On the right half of an airplane's V-shaped tail, a surface steers by swinging 26° each way behind a fixed panel, driven only from its inner end with 0.04 N·m at 120 km/h. Measuring out along the hinge line from the housing and aft from that line, a driving cuff covers the root from 1 to 14 mm out, with a pocket 11.5 mm deep that reaches from 6.6 to 28.3 mm aft and narrows from 7.5 to 3.5 mm in height; hinge leaves 0.9 mm thick with 1.7 mm barbs enter 6.75 mm deep between 16 and 142 mm out, and a 1.5 mm rod, 118 mm long, lies in the underside 10 mm aft, from 8 mm out. The fixed panel is about 8 mm thick at the hinge, and its outline continues to a trailing edge 28 mm aft and a rounded tip about 148 mm out; 5,000 are needed a year, for outdoor use.

Tail mass has a long lever, so this is a one-piece moulding in expanded polypropylene foam that continues the panel's symmetrical section.

All the torque comes in at the root, so the root is shaped as a tongue for the cuff. It starts about 7 mm behind the hinge line, just inside the pocket's front end, and fills the pocket to within 0.1 mm of its floor. The pocket's flanks turn the tongue over more than 20 mm of chord, which keeps the pressure on the foam low.

The stiffening rod lies flush in a groove in the underside. It begins inside the cuff, so it bridges the step where the foam leaves the hard part and would otherwise bend first.

Foam and rod alone are too soft in torsion. Foam (about 1,000 mm⁴, at a shear modulus near 5 MPa) and rod together give some 7,200 N·mm², so 40 N·mm spread over the 134 mm beyond the cuff would twist the tip back by 40 × 134 / (2 × 7,200) = 0.37 rad, or 21° of the 26°. So a skin of 0.05 mm polyester film, with a hot-melt adhesive that holds on polypropylene, is ironed onto both faces and round the trailing edge, tongue included, once the rod is glued in. With the foam behind the hinge slit to close its front, it makes the section a tube of about 60,000 N·mm² and cuts the twist to under 3°. It adds about 0.7 g, and the cuff's pocket has room for it.

A slit 1.2 mm wide, flared to 1.8 mm at its mouth, takes the hinge leaves with room for glue. The front edge stands 0.75 mm off the hinge line and falls back at 20° above and below, so with a like edge on the panel it swings 26° freely.

CAD program (FreeCAD, mm):

```python
"""Right ruddervator, without the 0.05 mm polyester film that is ironed onto it."""

import math
import FreeCAD as App
import Part
from FreeCAD import Vector

EDGE, EDGE_BULGE = 3.2, 1.1  # trailing edges are as thick as the beads need to fill them
LEAF = 6
HINGE_GAP = 0.75
HINGE_BEVEL = 20
SLIT_T = 1.2
SLIT_MOUTH = 1.8
STIFFENER_D = 1.5
TAIL_SWEEP = 6.4
TAIL_ROOT, TAIL_HINGE_Y = 43.5, 696.5  # where the hinge line leaves the housing: along the panel, aft
PANEL_ROOT = ((31.8, 592), (46.6, 724.3), 12.4)
PANEL_TIP_ROWS = [((174, 625.4), (174, 709.9), 8.8), ((179.5, 629), (179.5, 709.2), 8.5), ((184, 636.5), (184, 708.3), 7.9),
                  ((187.5, 644), (187.5, 706.5), 6.7), ((189.6, 649), (189.6, 704), 4.8), ((190.5, 653), (190.5, 700.5), 3)]
TAIL_WEBS = [(16, 46), (113, 142)]
CUFF_X = (1, 14)


def tan(degrees):
    return math.tan(math.radians(degrees))


def spline(points):
    curve = Part.BSplineCurve()
    curve.interpolate(Points=points, Parameters=[float(k) for k in range(len(points))])
    return curve.toShape()


def foil_wire(points):
    """A wing section with a rounded trailing edge."""
    middle, nose = (points[0] + points[-1]) / 2, points[len(points) // 2]
    bulge = middle + (middle - nose).normalize() * EDGE_BULGE
    return Part.Wire([spline(points), Part.Arc(points[-1], bulge, points[0]).toShape()])


def joined_lofts(*runs):
    """One solid from lofts that follow each other; each run is (sections, ruled)."""
    faces = [face for wires, ruled in runs for face in Part.makeLoft(wires, False, ruled, False, 8).Faces]
    skin = Part.Compound([*faces, Part.Face(runs[0][0][0]), Part.Face(runs[-1][0][-1])])
    skin.sewShape()
    return Part.Solid(skin.Shells[0])


def prism(corners, way):
    """A polygon drawn out along a vector."""
    return Part.Face(Part.makePolygon([*corners, corners[0]])).extrude(way)


def foil(share, chord, thickness, camber):
    """Height of the mean line and half thickness at a share of the chord."""
    shape = 1.4845 * math.sqrt(share) - 0.63 * share - 1.758 * share ** 2 + 1.4215 * share ** 3 - 0.518 * share ** 4
    return 4 * camber * chord * share * (1 - share), thickness * chord * shape + EDGE / 2 * share


FOIL_STATIONS = [(1 - math.cos(math.pi / 2 * k / 12), (k > 0) - (k < 0)) for k in range(12, -13, -1)]


def foil_points(lead, trail, thickness, camber):
    points = []
    trail = trail - (trail - lead).normalize() * EDGE_BULGE
    for share, side in FOIL_STATIONS:
        mean, half = foil(share, (trail - lead).Length, thickness, camber)
        points.append(lead + (trail - lead) * share + Vector(0, 0, mean + side * half))
    return points


TAIL = App.Placement(Vector(TAIL_ROOT, TAIL_HINGE_Y, 0), App.Rotation(Vector(0, 0, 1), -TAIL_SWEEP))


def on_tail(out, y):
    """A point of the panel's outline in the tail's frame."""
    return TAIL.inverse().multVec(Vector(out, y, 0))


def panel_section(lead, trail, thick):
    lead, trail = on_tail(*lead), on_tail(*trail)
    return foil_wire(foil_points(lead, trail, thick / (trail - lead).Length, 0))


def panel_skin():
    tip = [panel_section(*row) for row in PANEL_TIP_ROWS]
    return joined_lofts(([panel_section(*PANEL_ROOT), tip[0]], True), (tip, False))


def hinge_side(way, first, last):
    """All that lies on one side (1 aft, -1 ahead) of a surface's bevelled edge; the edge stands off the hinge line the other way."""
    far, land = HINGE_GAP + 12 * tan(HINGE_BEVEL), SLIT_T / 2 + 0.7
    corners = [(-HINGE_GAP, land), (-far, 12 + land), (160, 12 + land), (160, -12 - land), (-far, -12 - land), (-HINGE_GAP, -land)]
    return prism([Vector(first, way * y, z) for y, z in corners], Vector(last - first, 0, 0))


def hinge_slit(way, first, last):
    """The slit for a hinge's leaves, in the surface aft of the hinge line (1) or ahead of it (-1); its mouth and its ends open out."""
    depth = HINGE_GAP + LEAF + 0.2
    flank = [(0, SLIT_MOUTH / 2), (HINGE_GAP, SLIT_MOUTH / 2), (HINGE_GAP + 1, SLIT_T / 2), (depth + 1, SLIT_T / 2)]
    corners = [*flank, *((y, -z) for y, z in flank[::-1])]
    section = prism([Vector(first - 3, way * y, z) for y, z in corners], Vector(last - first + 6, 0, 0))
    outline = [(first - 2.5, 0), (last + 2.5, 0), (last + 0.3, way * depth), (first - 0.3, way * depth)]
    return section.common(prism([Vector(x, y, -2) for x, y in outline], Vector(0, 0, 4)))


def rod_groove(start, end):
    """A groove from below that takes a stiffening rod."""
    way = (end - start).normalize()
    side = Vector(0, 0, 1).cross(way).normalize()
    up = way.cross(side)
    r = STIFFENER_D / 2
    corners = [(-r, r), (r, r), (r + 0.2, -4), (-r - 0.2, -4)]
    return prism([start - way * 0.5 + side * x + up * y for x, y in corners], way * ((end - start).Length + 1))


TAIL_STIFFENER = (CUFF_X[1] - 6, 126, 10)  # from, to, behind the hinge line
CUFF_POCKET = [(6.6, -3.75), (28.3, -1.75), (28.3, 1.75), (6.6, 3.75)]


def panel_half(out, aft):
    """Half the panel's thickness."""
    ends = [(on_tail(*lead), on_tail(*trail), thick) for lead, trail, thick in (PANEL_ROOT, PANEL_TIP_ROWS[0])]
    t = out / ends[1][1].x
    lead, trail, thick = (a + (b - a) * t for a, b in zip(*ends))
    chord = trail.y - lead.y
    return foil((aft - lead.y) / chord, chord, thick / chord, 0)[1]


def tail_stiffener_ends():
    first, last, aft = TAIL_STIFFENER
    return [Vector(out, aft, STIFFENER_D / 2 - panel_half(out, aft)) for out in (first, last)]


def make_left_ruddervator():
    part = panel_skin().cut(hinge_side(-1, -5, 160))
    # the tongue that enters the cuff
    tongue = [(-5, -5), (CUFF_X[1] + 0.3, -5), (CUFF_X[1] + 0.1, CUFF_POCKET[0][0] + 0.2), (CUFF_X[0] + 1.6, CUFF_POCKET[0][0] + 0.4),
              (CUFF_X[0] + 1.6, 35), (-5, 35)]
    part = part.cut(prism([Vector(x, y, -10) for x, y in tongue], Vector(0, 0, 20)))
    part = part.cut(hinge_slit(1, TAIL_WEBS[0][0], TAIL_WEBS[-1][1]))
    return part.cut(rod_groove(*tail_stiffener_ends()))


shape = make_left_ruddervator()

result = shape.mirror(Vector(0, 0, 0), Vector(1, 0, 0))
Part.show(result)
```
